A slotted optical switch finds the home position of a vertical slider. We need the flag that the slider carries into it.

Datum: the lower of two M2 threads in the slider's right face. The second is 6.5 mm above it.

1. The switch's slot opens toward the slider. Its mouth is 18.5 mm from the slider's face and its bottom 27.5 mm. It is 5 mm wide, and its middle plane lies 5.2 mm in front of the threads.
2. With the slider at home, the beam is 7 mm above datum.
3. The slider travels from 66 mm below home to 5 mm above it, and 1 mm further into a rubber stop.
4. The beam must be blocked from at least 8 mm below home up to the top stop, and clear below that, so that the controller always knows which way to go.
5. No load but its own weight. Damp air. 100 a year.

What matters is one clean edge and a blade long enough to stay in the beam up to the stop. The blade runs from 0.5 to 16.5 mm above datum. Its top edge cuts the beam 9.5 mm below home. With the slider 6 mm above home the beam is still 0.5 mm inside the lower edge.

It is an angle of 1 mm stainless sheet, laser cut with one bend. It needs no coating in damp air, and 1 mm leaves 2 mm on either side in the slot. The blade reaches 26.5 mm from the slider's face, 8 mm into the slot and 1 mm short of its bottom.

The foot lies flat on the slider with two 2.4 mm holes, so the flag can't turn, and their play allows a small correction. The edge's exact height isn't critical, since the controller can store the offset.

The part in build123d (millimetres):

```python
"""Z flag.

x runs from the slider's face toward the switch, y from the threads to the rear, and z up from 8 mm below datum.
The tubes, valves and fittings listed here belong to the rest of the product and don't shape the flag.
"""

import math
from build123d import *

PLATE, STRIP = 2, 1  # the two thicknesses of stainless sheet; each bends to an inside radius of one thickness
CLEAR = {1.6: 1.8, 2: 2.4, 2.5: 2.9, 3: 3.4, 4: 4.5}
BELT_Z = 302
BLOCK_H = 10
PROBE_X = 168
VALVE_PLATE_Y = -39
Z_HOME_Y = -24
SLIDER_W = 9
PROBE_Y = (-37, -19)
Z_FLAG_Y, Z_FLAG_SCREWS, Z_FLAG_FOOT, Z_FLAG_BLADE = -25.5, (8, 14.5), (4, 24.5), (31, 8.5)
SLEEVE_Z, UNION_Z = 37, 60
WASHER_Z = -94
WASHER_W = 14
DRAIN_Z = 5
INLET_Z = 22
BAY_AT = (183.5, -40, 150)
BAY_W = 47
BAY_Z = (-53, 44)
CUP_PITCH = 18
CUP_DRAIN_Z = -3.5
END_ROW = 62
FLOOR_ROWS = (33, 47)
CUP_BLOCK_W = 35
CUP_BLOCK_D = 40
CUP_BLOCK_BOTTOM = -17
OVERFLOW_Z = 12
RING_TOP = 33
HEAD_H = 9
HEAD_FLATS = 28
ELBOW_D = 7
ELBOW_BARB_Z = 5
BIG_VALVE, SMALL_VALVE, VALVE_PORTS = (20, 23, 16, 30, 13, 7), (16, 12, 14, 42, 10, 9), 5
FRONT_VALVE_X, FRONT_VALVE_Z = 12, (-1, -32)
BANK_AT = (260, 80.5, 203)
BANK_COLUMNS = (12, -21)
BAR_W = 17
SWITCH_H = 13.4
WASH_TUBE, FEED_TUBE, WASTE_HOSE, DRAIN_LINE, SLEEVE_TUBE, OVERFLOW_TUBE = (3.2, 1.6), (4, 1.6), (4.8, 1.6), (1.6, 0.8), (3, 1.3), (4.8, 3.2)
BULKHEAD_ROOTS, WASTE_ROOTS, CUP_ELBOW_ROOT, OVERFLOW_ROOT, UNION_ROOT = (4.5, -6), (8, -31), (2.4, 2.2), (4.5, 9), 4.5
DRAIN_FITTING, INLET_FITTING = (6, 2.5), (7, 8)  # across flats, and up to the barb's root
FRONT = Rot(90, 0, 0)
RIGHT = Rot(0, 90, 0)
LEFT = Rot(0, -90, 0)
DOWN = Rot(180, 0, 0)
X, Y, Z = Vector(1, 0, 0), Vector(0, 1, 0), Vector(0, 0, 1)


def front(y):
    """The sketch plane (x, z) at y, facing the front."""
    return Plane.XZ.offset(-y)


def side(x):
    """The sketch plane (y, z) at x, facing right."""
    return Plane.YZ.offset(x)


def either(middle, pitch):
    return middle - pitch / 2, middle + pitch / 2


class Span(BaseSketchObject):
    """A rectangle between two pairs of limits."""

    def __init__(self, u0, u1, v0, v1, radius=0, mode=Mode.ADD):
        (u0, u1), (v0, v1) = sorted((u0, u1)), sorted((v0, v1))
        face = Face(Wire.make_polygon([(u0, v0), (u1, v0), (u1, v1), (u0, v1)]))
        super().__init__(face.fillet_2d(radius, face.vertices()) if radius else face, mode=mode)


class Fold(BasePartObject):
    """A square bend about a line from start; a and b point from that line to the two flats that it joins."""

    def __init__(self, start, along, a, b, t):
        start = Vector(start)
        strip = Face(Wire.make_polygon([start + a * t, start + a * 2 * t, start + a * 2 * t + along, start + a * t + along]))
        super().__init__(Solid.revolve(strip, 90, Axis(start, a.cross(b))))


CARRIAGE_AT = Vector(PROBE_X, -BLOCK_H - PLATE, BELT_Z)
Z_BLADE_Y = Z_HOME_Y - SWITCH_H / 2
CUPS = [(x, y) for y in either(0, CUP_PITCH) for x in either(0, CUP_PITCH)]
END_HOLES = [(x, y) for y in (-END_ROW, END_ROW) for x in either(0, CUP_PITCH)]
FLOOR_HOLES = [(x, way * y) for way in (-1, 1) for y in FLOOR_ROWS for x in either(0, CUP_PITCH)]
PORT_ANGLES = range(30, 360, 60)
BANK_ROWS = either(0, BAR_W + SMALL_VALVE[1])


def valve_ports(size):
    """The three barbs' roots. A valve stands along z on them, and its screws run along y."""
    return [Pos(0, u, 0) * DOWN if size == BIG_VALVE else Pos(u, 0, 0) * DOWN for u in (-VALVE_PORTS, 0, VALVE_PORTS)]


HEAD_ELBOW_ROOT = (ELBOW_D / 2 + 0.5, ELBOW_BARB_Z)
CARRIAGE = Pos(CARRIAGE_AT)
BAY = Pos(BAY_AT)
BANK = Pos(BANK_AT)
WASHER = CARRIAGE * Pos(0, 0, WASHER_Z)
PROBES = [CARRIAGE * Pos(0, y, 0) for y in PROBE_Y]
DRAIN_BARBS = [WASHER * Pos(WASHER_W / 2, y, DRAIN_Z) * RIGHT for y in PROBE_Y]
INLET_BARBS = [WASHER * Pos(-WASHER_W / 2, y, INLET_Z) * LEFT for y in PROBE_Y]
BIG_VALVES = [CARRIAGE * Pos(FRONT_VALVE_X, VALVE_PLATE_Y - BIG_VALVE[1] / 2, z) * RIGHT for z in FRONT_VALVE_Z]
SMALL_VALVES = [BANK * Pos(x, y, 0) for x in BANK_COLUMNS for y in BANK_ROWS]
HALVES = [BAY, BAY * Rot(0, 0, 180)]  # the bay's tubes repeat, turned end for end
VALVE_FACE = Pos(0, -CUP_BLOCK_D / 2, 0) * FRONT
SWIVELS = dict(zip(PORT_ANGLES, (90, 180, 270, 180, 0, 270)))  # 0: the barb points back, 180: outward, 90 and 270: along the rim
HEAD_ELBOWS = {angle: VALVE_FACE * Rot(0, 0, angle) * Pos(HEAD_FLATS / 2, 0, RING_TOP + HEAD_H / 2) * RIGHT * Rot(0, 0, swivel) for angle, swivel in SWIVELS.items()}
CUP_ELBOWS = [Pos(CUP_BLOCK_W / 2, y, CUP_DRAIN_Z) * RIGHT if x > 0 else Pos(x, y, CUP_BLOCK_BOTTOM) * Rot(0, 0, math.copysign(90, y)) * DOWN for x, y in CUPS]
OVERFLOW = BAY * Plane((PLATE - BAY_W / 2, 0, OVERFLOW_Z), x_dir=-Z, z_dir=-X).location
ROOF_FITTINGS = [Pos(x, y, BAY_Z[1]) for x, y in END_HOLES]
FLOOR_FITTINGS = [Pos(x, y, BAY_Z[0] + PLATE) for x, y in FLOOR_HOLES]
WASTE_FITTINGS = [Pos(x, y, BAY_Z[0]) for x, y in END_HOLES]


def off(root, reach):
    """A path's first two corners: it leaves a barb."""
    return [root.position, (root * Pos(0, 0, reach)).position]


def onto(root, reach):
    return off(root, reach)[::-1]


def upper(fitting, roots=BULKHEAD_ROOTS):
    return fitting * Pos(0, 0, roots[0])


def lower(fitting, roots=BULKHEAD_ROOTS):
    return fitting * Pos(0, 0, roots[1]) * DOWN


def head_port(angle):
    return HEAD_ELBOWS[angle] * Pos(HEAD_ELBOW_ROOT[0], 0, HEAD_ELBOW_ROOT[1]) * RIGHT


def cup_drain(k, reach, *corners):
    return [*off(CUP_ELBOWS[k] * Pos(CUP_ELBOW_ROOT[0], 0, CUP_ELBOW_ROOT[1]) * RIGHT, reach), *corners, *onto(upper(WASTE_FITTINGS[k], WASTE_ROOTS), 11)]


def waste_hose(k, drop, run, end):
    """Hangs from a coupling, runs along y and drops to the height of end."""
    root, corner = off(BAY * lower(WASTE_FITTINGS[k], WASTE_ROOTS), drop)
    return [root, corner, corner + Y * run, (corner.X, corner.Y + run, end)]


def floor_tube(k, reach, *corners):
    return [*off(BAY * lower(FLOOR_FITTINGS[k]), reach), *corners]


BIG_PORTS = [[valve * port for port in valve_ports(BIG_VALVE)] for valve in BIG_VALVES]  # front to rear
SMALL_PORTS = [[valve * port for port in valve_ports(SMALL_VALVE)] for valve in SMALL_VALVES]  # left to right
UNION_ROOTS = [probe * Pos(0, 0, UNION_Z + UNION_ROOT) for probe in PROBES]
DRAIN_ROOTS, INLET_ROOTS = ([barb * Pos(0, 0, size[1]) for barb in barbs] for barbs, size in ((DRAIN_BARBS, DRAIN_FITTING), (INLET_BARBS, INLET_FITTING)))
DRAIN_LEVEL = DRAIN_ROOTS[0].position.Z
NEXT_VALVE, NEXT_CUP = Pos(0, 0, FRONT_VALVE_Z[1] - FRONT_VALVE_Z[0]), Pos(CUP_PITCH, 0, 0)
TUBES = {  # name: size, largest bend radius, path, and the frame of each copy
    "Probe sleeve": (SLEEVE_TUBE, 0, off(Pos(0, 0, UNION_Z) * DOWN, UNION_Z - SLEEVE_Z), PROBES),
    "Front probe tube": (FEED_TUBE, 35, [*off(UNION_ROOTS[0], 48), (PROBE_X, -64, 440), (PROBE_X, -83, 444)], [Pos()]),
    "Rear probe tube": (FEED_TUBE, 35, [*off(UNION_ROOTS[1], 64), (PROBE_X, -24, 455), (PROBE_X, -5, 458)], [Pos()]),
    "Inner valve tube": (WASH_TUBE, 14, [*off(BIG_PORTS[0][0], 36), (188, -128, 301)], [Pos(), NEXT_VALVE]),
    "Middle valve tube": (WASH_TUBE, 24, [*off(BIG_PORTS[0][1], 52), (160, -122, 301)], [Pos(), NEXT_VALVE]),
    "Outer valve tube": (WASH_TUBE, 36, [*off(BIG_PORTS[0][2], 58), (118, -106, 301)], [Pos(), NEXT_VALVE]),
    "Washer inlet": (WASH_TUBE, 9, [*off(INLET_ROOTS[0], 32), (128, -66, 229), (164, -68, 228)], [Pos()]),
    "Rear washer inlet": (WASH_TUBE, 9, [*off(INLET_ROOTS[1], 14), (116, -31, 225), (109, -31, 233)], [Pos()]),
    "Front washer drain": (FEED_TUBE, 80, [*off(DRAIN_ROOTS[0], 34), (273, -77, DRAIN_LEVEL)], [Pos()]),
    "Rear washer drain": (FEED_TUBE, 150, [*off(DRAIN_ROOTS[1], 26), (299, -67, DRAIN_LEVEL)], [Pos()]),

    "Roof tube": (WASH_TUBE, 0, off(upper(ROOF_FITTINGS[0]), 26), [BAY, BAY * NEXT_CUP]),
    "Port 1 tube": (WASH_TUBE, 10, [*off(head_port(30), 9), *onto(lower(ROOF_FITTINGS[1]), 9.5)], HALVES),
    "Port 2 tube": (WASH_TUBE, 10, [*off(head_port(90), 14), (0, -75.5, -29), *onto(upper(FLOOR_FITTINGS[2]), 17)], HALVES),
    "Port 3 tube": (WASH_TUBE, 8, [*off(head_port(150), 10), (-3, -48, 26), (19.5, -44, 23), (19.5, -41, -23), *onto(upper(FLOOR_FITTINGS[1]), 16)], HALVES),
    "Port 4 tube": (WASH_TUBE, 14, [*off(head_port(210), 15), (-11, -77, 18), *onto(lower(ROOF_FITTINGS[0]), 12)], HALVES),
    "Port 5 tube": (WASH_TUBE, 10, [*off(head_port(270), 13), *onto(upper(FLOOR_FITTINGS[0]), 15)], HALVES),
    "Port 6 tube": (WASH_TUBE, 10, [*off(head_port(330), 10), *onto(upper(FLOOR_FITTINGS[3]), 14)], HALVES),
    "Cup 1 drain": (DRAIN_LINE, 8, cup_drain(0, 7, (-15, -26, -33), (-15, -52, -33)), [BAY]),
    "Cup 2 drain": (DRAIN_LINE, 10, cup_drain(1, 30, (15, -36, -37), (14, -53, -35)), [BAY]),
    "Cup 3 drain": (DRAIN_LINE, 8, cup_drain(2, 7, (-15, 26, -33), (-15, 52, -33)), [BAY]),
    "Cup 4 drain": (DRAIN_LINE, 10, cup_drain(3, 26, (15, 36, -35), (14, 53, -35)), [BAY]),
    "Overflow tube": (OVERFLOW_TUBE, 0, off(OVERFLOW * Pos(OVERFLOW_ROOT[0], 0, OVERFLOW_ROOT[1]) * RIGHT, 55), [Pos()]),
    "Front waste hose": (WASTE_HOSE, 11, waste_hose(0, 22, 50, 0), [Pos(), NEXT_CUP]),
    "Rear waste hose": (WASTE_HOSE, 11, waste_hose(2, 20, -59, 7), [Pos(), NEXT_CUP]),
    "Floor tube A": (FEED_TUBE, 30, floor_tube(2, 30, (215, -82, 50), (272, -62, 40)), [Pos()]),
    "Floor tube B": (FEED_TUBE, 30, floor_tube(3, 28, (230, -76, 54), (274, -53, 40)), [Pos()]),
    "Floor tube C": (FEED_TUBE, 30, floor_tube(0, 32, (222, -66, 48), (278, -45, 39)), [Pos()]),
    "Floor tube D": (FEED_TUBE, 30, floor_tube(1, 28, (232, -60, 54), (276, -36, 40)), [Pos()]),
    "Floor tube E": (FEED_TUBE, 30, floor_tube(4, 35, (220, -20, 43), (271, -31, 40)), [Pos()]),
    "Floor tube F": (FEED_TUBE, 30, floor_tube(5, 38, (228, -13, 43), (272, -22, 40)), [Pos()]),
    "Floor tube G": (FEED_TUBE, 30, floor_tube(6, 35, (222, -3, 43), (277, -14, 40)), [Pos()]),
    "Floor tube H": (FEED_TUBE, 30, floor_tube(7, 38, (230, 3, 43), (276, -4, 40)), [Pos()]),

    "Sensor tube": (WASH_TUBE, 0, off(SMALL_PORTS[0][1], 97), [Pos(), Pos(0, BANK_ROWS[1] - BANK_ROWS[0], 0)]),
    "Rearward tube A": (WASH_TUBE, 8, [*off(SMALL_PORTS[1][0], 14), (277, 104, 190), (276, 121, 200)], [Pos()]),
    "Rearward tube B": (WASH_TUBE, 8, [*off(SMALL_PORTS[0][0], 14.7), (283, 80.5, 190.5), (283, 128, 195)], [Pos()]),
    "Rearward tube C": (WASH_TUBE, 9, [*off(SMALL_PORTS[0][2], 15), (288, 76, 188), (288, 130, 188)], [Pos()]),
    "Low tube A": (FEED_TUBE, 36, [*off(SMALL_PORTS[2][0], 16), (172, 55, 140), (172, 55, 53), (219, 55, 48)], [Pos()]),
    "Low tube B": (FEED_TUBE, 26, [*off(SMALL_PORTS[2][1], 24), (185, 60, 132), (185, 60, 61), (224, 60, 57)], [Pos()]),
    "Low tube C": (FEED_TUBE, 26, [*off(SMALL_PORTS[2][2], 34), (187, 66, 120), (187, 66, 62), (233, 66, 58)], [Pos()]),
    "Low tube D": (FEED_TUBE, 20, [*off(SMALL_PORTS[3][0], 24), (196, 75, 130), (196, 75, 66), (221, 75, 62)], [Pos()]),
    "Low tube E": (FEED_TUBE, 24, [*off(SMALL_PORTS[3][1], 34), (196, 82, 120), (196, 82, 64), (228, 82, 59)], [Pos()]),
    "Riser A": (FEED_TUBE, 10, [*off(BAY * upper(ROOF_FITTINGS[3]), 21.5), (219, 54, 201), (205, 48, 250), (205, 42, 348), (205, 71, 345)], [Pos()]),
    "Riser B": (FEED_TUBE, 16, [*off(SMALL_PORTS[1][2], 14.6), (276, 78.2, 190.2), (258, 81, 193.4), (215, 81, 193), (195, 63, 250), (195, 63, 339), (195, 112, 335)], [Pos()]),
    "Riser C": (FEED_TUBE, 10, [*off(BAY * upper(ROOF_FITTINGS[2]), 21.5), (201, 54, 201), (195, 46, 260), (195, 44, 329), (195, 82, 326)], [Pos()]),
    "Riser D": (FEED_TUBE, 9, [*off(SMALL_PORTS[3][2], 16), (235, 113, 187), (200, 100, 200), (195, 73, 270), (195, 73, 322), (195, 111, 319)], [Pos()]),
}


def along(name, leg, back):
    """A place on a straight leg of a tube, so far before the leg's end, with z pointing back along it."""
    start, end = map(Vector, TUBES[name][2][leg:leg + 2])
    return Plane(end, z_dir=start - end).offset(back).location


blade_y = Z_BLADE_Y - Z_FLAG_Y
foot_z = Z_FLAG_FOOT
screws = Z_FLAG_SCREWS
blade = (Z_FLAG_BLADE[0] - SLIDER_W / 2, Z_FLAG_BLADE[1], Z_FLAG_FOOT[1])

t, bend_y = STRIP, blade_y + 1.5 * STRIP
with BuildPart() as angle:
    with BuildSketch(side(0)):
        Span(bend_y, 3 * t, *foot_z)
        with Locations(*[(0, z) for z in screws]):
            Circle(CLEAR[2] / 2, mode=Mode.SUBTRACT)
    extrude(amount=t)
    Fold((2 * t, bend_y, foot_z[0]), Z * (foot_z[1] - foot_z[0]), -X, -Y, t)
    with BuildSketch(front(blade_y + t / 2)):
        Span(2 * t, 6 * t, *foot_z)
        Span(6 * t, *blade)
    extrude(amount=t)

result = angle.part
```
